All the oil for a vacuum pump's bearings enters through this part, which also forms the seat of the shut-off valve. It is fixed in a reamed hole of 6 mm H7, 9 mm deep, in the outer face of an iron cover, and an oil way of 3 mm leads on from the hole's floor. The valve's flat rubber head, 6 mm across, comes down from above. When shut, its centre is 5 mm out from the cover and its face 3.6 mm above the hole's axis. With 1 bar across it the part must pass at least 2 ml/s of warm oil, and when the pump stops that same 1 bar must be enough to seal it. A year's production takes 3,000.

The seat has to face upward while the hole runs sideways, so the oil turns a corner inside. I turn the part from free-cutting brass: a shank of 6.025 mm, 8 mm long, pressed into the hole, and a head 8 mm in diameter and 10 mm long. A 3 mm bore goes in from the shank and stops short of the far end.

A 1 mm jet meets it from above. At 1 bar it passes about 0.6 x 0.785 mm² x 15 m/s = 7 ml/s, well over the need.

The head's upper side is milled flat at 3.1 mm, leaving a round land 1.8 mm across that stands up to 3.6 mm. Air pressure holds the rubber with 0.1 x 2.5 mm² = 0.25 N. On the land's narrow ring that is 0.14 MPa, more than the pressure it seals. The wide rubber head may land a little off centre and still cover it.

CAD program (FreeCAD, mm):

```python
"""Oil nozzle. Z runs along the hole's axis, outward from the cover's face at z = 0; Y is up."""

import FreeCAD as App
import Part
from FreeCAD import Vector

OIL_WAY = 3
NOZZLE_D = 8
NOZZLE_SHANK = (6, 8)
NOZZLE_L = 10
NOZZLE_FLAT = 3.1
JET_D = 1
JET_Z = 5
LAND_D, LAND_Y = 1.8, 3.6  # a raised seat round the jet, which the wide flat head shuts wherever it lands
NOZZLE_DEEP, SHANK_R = NOZZLE_SHANK[1] + JET_Z + 1.5, (NOZZLE_SHANK[0] + 0.025) / 2  # press fit
OIL_NOZZLE = [(NOZZLE_SHANK[0] / 2 - 0.3, -NOZZLE_SHANK[1]), (SHANK_R, 1 - NOZZLE_SHANK[1]), (SHANK_R, 0),
              (NOZZLE_D / 2, 0), (NOZZLE_D / 2, NOZZLE_L)]


def turned(outline):
    points = [(0, outline[0][1]), *outline, (0, outline[-1][1]), (0, outline[0][1])]
    profile = Part.Face(Part.makePolygon([Vector(x, 0, z) for x, z in points]))
    return profile.revolve(Vector(0, 0, 0), Vector(0, 0, 1), 360)


nozzle = turned(OIL_NOZZLE)
nozzle = nozzle.cut(Part.makeBox(NOZZLE_D, NOZZLE_D, NOZZLE_L, Vector(-NOZZLE_D / 2, NOZZLE_FLAT, 0)))
nozzle = nozzle.cut(Part.makeCylinder(OIL_WAY / 2, NOZZLE_DEEP, Vector(0, 0, -NOZZLE_SHANK[1])))
land = Part.makeCylinder(LAND_D / 2, LAND_Y - NOZZLE_FLAT, Vector(0, NOZZLE_FLAT, JET_Z), Vector(0, 1, 0))
jet = Part.makeCylinder(JET_D / 2, LAND_Y, Vector(0, 0, JET_Z), Vector(0, 1, 0))
nozzle = nozzle.fuse(land).cut(jet).removeSplitter()

result = nozzle
Part.show(result)
```
